Design the rubber that seals both faces of a fuel cell's middle plate against membrane frames. It must hold 1 bar of hydrogen or air from -40 to 110 °C, stay on the plate when the stack opens, and reveal an outer plate laid wrongly.

Heights from the plate's middle plane, in mm:

- Plate face ±1.5. Groove floor ±1.2, 4 wide: rings of radius 9.5 round ports at (±66.5, ±22.5), runs at x ±76 and y ±33 (±30.5 beyond x ±55.5).
- On each port's field side a 5 wide bridge interrupts the groove at face level.
- 2 mm holes join the grooves at (0, ±33), (±24, ±33), (±48, ±33), (±76, ±12), (±66.5, ±13).
- Port collars 14.5 across, tops ±1.8; the groove reaches them.
- Clamped frames lie at ±2.6.
- Edge notch 16 x 1.8 at y -37.5; outer plates (faces ±2.78) laid right have 16.4 x 2 pockets there, floors ±4.78.
- Round each port an outer plate has a rim, 16.4 across at its face, that stands 0.3 proud towards the seal.

Yearly: 500.

Liquid silicone stays elastic over the whole temperature range and can be injected round the primed plate, so both beads, their links and the key form in one shot.

The bead is 4 mm wide and 2.0 mm thick, with its crest at 3.2 mm. Clamped to 2.6 mm it gives up 0.6 mm, or 30%; on the bridges, where it is 1.7 mm thick, 35%. Shoulders of 1.9 mm radius leave it room to spread. Inside each ring a flat cuff fills the groove up to the collar and ends level with the collar's top, so the mould can shut there.

The links through the eighteen holes hold the beads to the plate. The key fills the edge notch and stands 4.5 mm each way. That leaves 0.28 mm to the pocket's floor, but holds a wrongly laid plate 1.3 mm above the crest at that edge. A 0.6 mm web on each face joins key and bead, so rubber injected at the key reaches both beads.

CAD program (CadQuery, mm):

```python
"""Seal."""

from math import hypot, isclose, pi, tan
import cadquery as cq

LENGTH, WIDTH, THICK = 160, 75, 3
CUTTER_R = 1.6  # inside corners of grooves and pockets
FACE_Z = THICK / 2
PORT_X = 66.5
PORT_Y = 22.5
COLLAR_D = 14.5  # the seal plate's narrow rims keep the rubber out of the ports
RELIEF = 0.3  # rims and collars above the face
RIB = 1
CHANNEL = 1.5
PITCH = RIB + CHANNEL
BANK_X = 47.5  # where the straight ribs of the plate's flow field end
TURN_X = BANK_X + PITCH
FIELD_X = TURN_X + PITCH - RIB / 2
BEAD, BEAD_HEIGHT, BEAD_R = 4, 1.7, 1.9  # width, height above the face, shoulders
GROOVE_DEPTH, BRIDGE = 0.3, 5  # under each bead, but for a bridge of full thickness over the feeds
GROOVE_Z = FACE_Z - GROOVE_DEPTH
RING_R = 9.5  # bears on the flat face outside an outer plate's rim
RUN_Y, JOG_X, JOG, JOG_R = 33, 53, 2.5, 3
CROTCH_R = 0.5
LINK_D, LINK_PITCH, SIDE_LINKS = 2, 24, 5  # rubber through the plate ties the two beads
LINKS = [(LINK_PITCH, 2 * RUN_Y, SIDE_LINKS, 2),
         (2 * (PORT_X + RING_R), LINK_PITCH, 2, 2),
         (2 * PORT_X, 2 * (PORT_Y - RING_R), 2, 2)]
KEY_LENGTH, KEY_THICK, KEY_HEIGHT, KEY_BREAK = 16, 1.8, 9, 0.5
KEY_WEB = 0.6


def port_discs(radius, z, height):
    return (
        cq.Workplane("XY", origin=(0, 0, z))
        .rarray(2 * PORT_X, 2 * PORT_Y, 2, 2)
        .circle(radius)
        .extrude(height)
    )


def side_run(z, height):
    """A jogged run along a long edge, its ends inside the rings."""
    neck_y = RUN_Y - JOG
    side = BEAD / 2
    miter = side * tan(pi / 8)
    half = [
        (JOG_X + miter, RUN_Y + side),
        (JOG_X + JOG + miter, neck_y + side),
        (PORT_X, neck_y + side),
        (PORT_X, neck_y - side),
        (JOG_X + JOG - miter, neck_y - side),
        (JOG_X - miter, RUN_Y - side),
    ]

    def at_jog(edge):
        return abs(edge.Center().x) < JOG_X + 2 * JOG

    def is_outer(edge):
        return abs(edge.Center().y - (RUN_Y - JOG / 2)) > side

    return (
        cq.Workplane("XY", origin=(0, 0, z))
        .polyline(half + [(-x, y) for x, y in reversed(half)])
        .close()
        .extrude(height)
        .edges("|Z")
        .filter(lambda e: at_jog(e) and is_outer(e))
        .fillet(JOG_R + side)
        .edges("|Z")
        .filter(lambda e: at_jog(e) and isclose(
            abs(e.Center().y - (RUN_Y - JOG / 2)), side - JOG / 2, abs_tol=1e-4))
        .fillet(JOG_R - side)
    )


def track(z, height):
    """The bead's footprint: four rings, two end runs and two jogged side runs."""
    run = side_run(z, height)
    end_runs = (
        cq.Workplane("XY", origin=(0, 0, z))
        .pushPoints([(-PORT_X - RING_R, 0), (PORT_X + RING_R, 0)])
        .rect(BEAD, 2 * PORT_Y)
        .extrude(height)
    )
    ring_r = RING_R + BEAD / 2

    def is_crotch(edge):
        c = edge.Center()
        x, y = abs(c.x) - PORT_X, abs(c.y) - PORT_Y
        return isclose(hypot(x, y), ring_r, abs_tol=1e-4) and abs(y) > 1

    return (
        port_discs(ring_r, z, height)
        .union(end_runs)
        .union(run)
        .union(run.mirror("XZ"))
        .edges("|Z")
        .filter(is_crotch)
        .fillet(CROTCH_R)
        .cut(port_discs(RING_R - BEAD / 2, z, height))
    )


def cuffs(z, height):
    """The rubber between each ring and its collar, level with the collar's top."""
    return port_discs(RING_R, z, height).cut(port_discs(COLLAR_D / 2, z, height))


groove = (
    track(0, FACE_Z)
    .union(cuffs(0, FACE_Z))
    .cut(
        cq.Workplane("XY")
        .rarray(PORT_X + FIELD_X, 2 * PORT_Y, 2, 2)
        .rect(PORT_X - FIELD_X, BRIDGE)
        .extrude(FACE_Z)
    )
    .edges("|Z")
    .filter(lambda e: isclose(abs(abs(e.Center().y) - PORT_Y), BRIDGE / 2, abs_tol=1e-4))
    .fillet(CUTTER_R)
)
bridges = cq.Workplane("XY").box(LENGTH, WIDTH, FACE_Z, centered=(True, True, False)).cut(groove)

# In the middle of the long edge at y = -WIDTH / 2.
key = (
    cq.Workplane("XY")
    .box(KEY_LENGTH, KEY_THICK, KEY_HEIGHT, centered=(True, False, True))
    .translate((0, -WIDTH / 2, 0))
    .edges("|Z and >Y")
    .fillet(CUTTER_R)
    .faces("|Z")
    .edges("not <Y")
    .chamfer(KEY_BREAK)
)
web = (
    cq.Workplane("XY")
    .box(KEY_LENGTH - 2 * KEY_THICK, WIDTH / 2 - RUN_Y, KEY_WEB, centered=(True, False, False))
    .translate((0, -WIDTH / 2, FACE_Z))
)

bead = (
    track(GROOVE_Z, GROOVE_DEPTH + BEAD_HEIGHT)
    .faces(">Z")
    .edges()
    .fillet(BEAD_R)
    .union(cuffs(GROOVE_Z, GROOVE_DEPTH + RELIEF))
    .cut(bridges)
    .union(web)
)

seal = bead.union(bead.mirror("XY"))
for grid in LINKS:
    seal = seal.union(
        cq.Workplane("XY").rarray(*grid).circle(LINK_D / 2).extrude(GROOVE_Z, both=True)
    )
seal = seal.union(key)

result = seal
```
